Inside a robot's wrist hinge, loose motor cores lie in a coil 35 mm across that winds and unwinds as the joint turns ±120°, and they need a smooth wall and a fixed point for a cable tie at the coil's head. The part sits still in a 41 mm bore of the forearm: counting outwards from that bore's inner edge, a cap closes it at 9.5 mm, and the cores enter from one side between 1.5 and 7.5 mm through two openings side by side, 18 mm wide over both. Inwards, a steel tube of the same 41 mm bore turns round the part, and another guide begins at 12.5 mm; the tie, 2.5 mm wide, must hold the cores 13.6 mm from the axis, a quarter turn from the openings. We make 5,000 wrists a year.

Still above and turning below, one liner has to grip one bore and clear the next. A band of 41.1 mm presses into the forearm. The skirt below it starts at 40.2 mm and tapers, so the steel tube turns round it with 0.4 mm or more to spare.

The skirt reaches 11.5 mm inwards, 1 mm short of the other guide. The bore is 38.2 mm at its waist and widens both ways by 0.6° of draft, which leaves the 35 mm coil room to grow. The wall is 1.4 mm at the band and thins to 0.7 mm at the skirt's end.

A notch 18 mm wide on the entry side lets the cores in over nylon instead of a cast edge. The forearm's web between the two openings stays bare in the notch, so its edges must be rounded. The tie goes round a bar, 9 mm wide and 2 mm thick, that stands in from the wall and has a slot behind the cores.

PA6 is slippery and tough, and moulding forms bar, slot and notch in one piece.

CAD program (build123d, mm):

```python
"""Coil liner. Its axis is Y, with +Y outwards: the inner edge of the forearm's bore lies at Y = 46.5, and the cores enter from -X.
The steel tube (trunnion) turns round its skirt; its notch keeps the cores off the inner and outermost side edges of the openings, but leaves the web between them bare."""

import math
from build123d import *

CENTRE = (0, 0)
WAYS = {"+X": (1, 0, 0), "-X": (-1, 0, 0), "+Y": (0, 1, 0), "-Y": (0, -1, 0), "+Z": (0, 0, 1), "-Z": (0, 0, -1)}
WRIST_BEARING = (45, 55, 6)
FLOAT = 0.5


def point(way, spot, level):
    return (*spot[:(k := "XYZ".index(way[1]))], level, *spot[k:])


def facing(way, spot, level, turn=0):
    """A place whose z points along the way."""
    return Plane(point(way, spot, level), (0, 1, 0) if way[1] == "X" else (1, 0, 0), WAYS[way]).location * Rot(0, 0, turn)


WRIST_TRUNNION = (45, 8, 41)
CAP_SEAT = 56
BEARING_BOSS = (63, 40)
COIL_HEAD = 46.5
COIL_R = (11.7, 15.5)
COIL_H = 4.1
COIL_BORE, COIL_SPLIT, TIE_BAR, TIE = 38.4, 34.5, (9, 8.4, 2), (2.5, 0.8)  # the split lies midway in the 1 mm gap between the liner and the other guide; length, width, thickness; width, thickness
TIE_Z = -sum(COIL_R) / 2
COIL_GRIP, MOULD_DRAFT = WRIST_TRUNNION[2] + 0.1, 0.6  # the band by which the liner is pressed in; degrees


def block(x0, x1, y0, y1, z0, z1):
    return Solid.make_box(x1 - x0, y1 - y0, z1 - z0, Plane((x0, y0, z0)))


def drum(axis, spot, d, start, end, taper=0):
    """A cylinder along an axis; with taper (degrees) it narrows from start to end."""
    plane = Plane(facing(("+" if end > start else "-") + axis, spot, start))
    length = abs(end - start)
    return Solid.make_cone(d / 2, d / 2 - length * math.tan(math.radians(taper)), length, plane) if taper else Solid.make_cylinder(d / 2, length, plane)


def slab(axis, spot, size, start, end, taper=0):
    """A rounded rectangle (length, width, corner) drawn along an axis; with taper it narrows from start to end."""
    def outline(level, less):
        wire = Wire.make_rect(size[0] - 2 * less, size[1] - 2 * less)
        corner = min(size[2], min(size[:2]) / 2 - 0.01) - less
        return facing("+" + axis, spot, level) * (Face(wire).fillet_2d(corner, wire.vertices()).outer_wire() if corner > 0 else wire)
    if taper:
        return Solid.make_loft([outline(start, 0), outline(end, abs(end - start) * math.tan(math.radians(taper)))], ruled=True)
    return Solid.extrude(Face(outline(start, 0)), Vector(WAYS["+" + axis]) * (end - start))


def tie_bar(y):
    """A bar from the wall toward the axis, with a slot for the cable tie."""
    slot = TIE_Z - TIE_BAR[1] / 2
    add(block(-TIE_BAR[0] / 2, TIE_BAR[0] / 2, y, y + TIE_BAR[2], -COIL_BORE / 2 - 0.3, TIE_Z + TIE_BAR[1] / 2))
    add(block(-TIE[0] / 2 - 0.3, TIE[0] / 2 + 0.3, y, y + TIE_BAR[2], slot - TIE[1] - 0.4, slot), mode=Mode.SUBTRACT)


step_y, bar_y = BEARING_BOSS[1] + WRIST_BEARING[2] + FLOAT, COIL_HEAD + COIL_H / 2
with BuildPart() as part:
    add([drum("Y", CENTRE, COIL_GRIP, step_y, bar_y), drum("Y", CENTRE, COIL_GRIP, bar_y, CAP_SEAT - 0.2, 1),
         drum("Y", CENTRE, WRIST_TRUNNION[2] - 0.8, step_y, COIL_SPLIT + 0.5, 0.9)])
    add([drum("Y", CENTRE, COIL_BORE - 0.2, bar_y, y, -MOULD_DRAFT) for y in (COIL_SPLIT, CAP_SEAT)], mode=Mode.SUBTRACT)
    add(slab("Y", (-COIL_BORE / 2, 0), (12, 18, 0), CAP_SEAT, bar_y, 3), mode=Mode.SUBTRACT)
    tie_bar(bar_y)

result = part.part
```
